- Gives a plastic housing a metal thread for the compressed-air inlet of a gripper, at up to 6 bar.
- Datum: the housing's top face; depths run down from it.
- The mating push-in fitting has a G1/4 male thread 7 mm long and a shoulder 17.8 mm across its corners. It seals by an O-ring on the plastic top face, so 1.5 mm of plastic must remain above the insert.
- Below the fitting sits a cup-shaped screen, 11.4 mm across and 3.1 mm high. It goes in through the thread, and its base lies 0.4 mm below the insert's lower end.
- The fitting is tightened to 2 N m, and the hose tugs on it as the robot moves. The insert must neither turn, lift nor let air out along its surface.
- 2,000 a year.

Brass C360 turns and taps cleanly, and the insert is moulded into the housing so that plastic can lock round it.

Its top lies 1.5 mm down, under the skin on which the fitting seals. At 18 mm the insert is as wide as the fitting's shoulder. Tightening therefore clamps the skin between two metal faces: 2 N m gives about 2 / (0.2 x 0.0132) = 760 N. A narrower insert would be drawn up into the skin.

The length is 8.5 mm. The fitting's thread uses the first 5.5 mm, and the last 3 mm house the screen, which the fitting keeps in place with 0.3 mm of play.

A waist 2 mm long and 16.6 mm across at mid-length lets plastic flow in and hold the insert against pull. The two knurled bands beside it resist turning.

The part in FreeCAD (millimetres):

```python
"""Inlet insert."""

import FreeCAD as App
import Part
from FreeCAD import Vector

G14 = 13.157
WAIST_L = 2
BAND, WAIST, LENGTH = 18, 16.6, 8.5


def ring(outer, bore, z0, z1):
    base = Vector(0, 0, z0)
    return Part.makeCylinder(outer / 2, z1 - z0, base).cut(Part.makeCylinder(bore / 2, z1 - z0, base))


def insert_envelope():
    """The room that a moulded-in insert takes; its top is at z = 0."""
    body = Part.makeCylinder(BAND / 2, LENGTH, Vector(0, 0, -LENGTH))
    return body.cut(ring(BAND + 1, WAIST, -(LENGTH + WAIST_L) / 2, -(LENGTH - WAIST_L) / 2))


def make_inlet_insert():
    return insert_envelope().cut(Part.makeCylinder(G14 / 2, LENGTH, Vector(0, 0, -LENGTH)))


result = make_inlet_insert()
Part.show(result)
```
